Under the rear of each lifting rail on a tote robot, a pair of lugs holds the end of a scissor arm. The arm is 15 mm thick, with a 1 mm bush flange on either side, and turns through 40° on a 12 mm pin that passes through both lugs. The pin's axis lies 15 mm below the rail, a flat stainless plate 10 mm thick.

A person leaning on the rail's far end loads the pair with about 220 N, down, up or sideways. The two holes must line up well enough for the pin to slide in by hand. A robot has two rails, which makes 4,000 lugs a year.

Four identical flat plates are the cheapest answer. They are laser-cut from 8 mm 304, the same kind of steel as the rail, so they weld to it directly and need no paint.

The lug widens from a rounded lower end to 38 mm at the rail, which gives the weld length where a sideways push bends it. If one lug takes all 220 N sideways, the moment is 220 × 15 = 3.3 Nm; on a 38 x 8 section that is about 8 MPa. Below the 12 mm hole 5 mm of metal is left, and about 7 mm on either side.

Welding pulls thin parts out of line, so a finished hole in each loose lug would not help. Each pair is drilled and reamed together once it is on the rail. Holes laser-cut at the full 12 mm would leave the reamer nothing to true up, so the plates are cut without them.

The part in CadQuery (millimetres):

```python
"""Rail lug, as the laser cuts it. It lies flat here: z runs along the pin's axis, and y points up to the rail.
The pin's 12 mm hole, round x = y = 0, is drilled and reamed through both lugs of a pair once they are welded on."""

import cadquery as cq

CHEEK_T = 8
RAIL_RISE = 15
LUG_W, LUG_R = 38, 11

lug = (
    cq.Workplane("XY")
    .polyline([
        (LUG_R - 1, -LUG_R),
        (LUG_W / 2, RAIL_RISE),
        (-LUG_W / 2, RAIL_RISE),
        (-(LUG_R - 1), -LUG_R),
    ])
    .close()
    .extrude(CHEEK_T)
    .edges("|Z")
    .edges("<Y")
    .fillet(LUG_R)
)

result = lug
```
